- Keeps the two ball bearings of a track's idle wheel apart on their fixed axle.
- Bearings are 6004: 20 mm bore, inner ring about 27 mm over its shoulder. Facing sides of the inner rings are 32 mm apart, the same distance as the outer rings' stops in the wheel.
- The axle is 20.01 mm in diameter. The wheel's bore between the bearings is 36 mm and turns.
- An M8 screw through the axle clamps inner rings and spacer with up to 25 kN.
- The bearings are sealed; the space between them stays dry.
- 320 a year.

The screw's clamp has to pass from one inner ring to the other without loading the balls, so the length must match the wheel's 32 mm between its bearing stops. That makes it a turned part, faced at both ends in two chuckings from hollow bar.

The 20.2 mm bore slides over the axle. The outside is 26 mm, just under the inner ring's shoulder, so it cannot touch seal or outer ring, and it clears the turning wheel by 5 mm all round.

With 0.3 mm chamfers the end faces keep 167 mm². At 25 kN they see 150 MPa, which 6061-T6 carries with margin, so steel would only add weight.

CAD program (build123d, mm):

```python
"""Axle spacer."""

import math
from build123d import *

EDGE = 0.5  # lead-in chamfer
WHEEL_W = 56


def path_face(turns):
    """A face from corners, each a point or the three points of an arc, with straight lines between them."""
    edges = [Edge.make_three_point_arc(*turn) for turn in turns if len(turn) == 3]
    edges += [Edge.make_line(a[-1], b[0]) for a, b in zip(turns, turns[1:] + turns[:1]) if (Vector(a[-1]) - Vector(b[0])).length > 1e-6]
    face = Face(Wire.combine(edges)[0])
    return Sketch([face if face.normal_at().Z > 0 else -face])


def outline(*points):
    """A polygon of corners (x, y) or (x, y, radius)."""
    turns = []
    for before, corner, after in zip(points[-1:] + points[:-1], points, points[1:] + points[:1]):
        at = Vector(corner[:2])
        if len(corner) == 2:
            turns.append([at])
            continue
        u, v = (Vector(before[:2]) - at).normalized(), (Vector(after[:2]) - at).normalized()
        r, half = corner[2], math.radians(u.get_angle(v)) / 2
        turns.append([at + u * r / math.tan(half), at + (u + v).normalized() * (r / math.sin(half) - r), at + v * r / math.tan(half)])
    return path_face(turns)


def spun(profile, plane=Plane.XY, mode=Mode.ADD):
    """Revolves corners (radius, height) about a plane's normal."""
    revolve(plane * (Plane.XZ * outline(*profile)), Axis(plane.origin, plane.z_dir), mode=mode)


def turned(start, outside, inside=0, edge=EDGE):
    """A turned body from steps (diameter, up to z), with its outer corners chamfered. inside: steps, or one bore."""
    def steps(rows):
        levels = [start] + [z for _, z in rows]
        return [Vector(d / 2, z) for (d, _), low, high in zip(rows, levels, levels[1:]) for z in (low, high)]

    ring = steps(outside) + steps(inside if isinstance(inside, list) else [(inside, outside[-1][1])])[::-1]
    profile = []
    for before, at, after in zip(ring[-1:] + ring[:-1], ring, ring[1:] + ring[:1]):
        u, v = before - at, after - at
        size = min(edge, 0.4 * u.length, 0.4 * v.length)
        profile += [at + u.normalized() * size, at + v.normalized() * size] if size and at.X and v.cross(u).Z > 0 else [at]
    spun([(p.X, p.Y) for p in profile])


d = 20.2
outside = 26
length = WHEEL_W - 24

with BuildPart() as part:
    turned(0, [(outside, length)], d, edge=0.3)

result = part.part
```
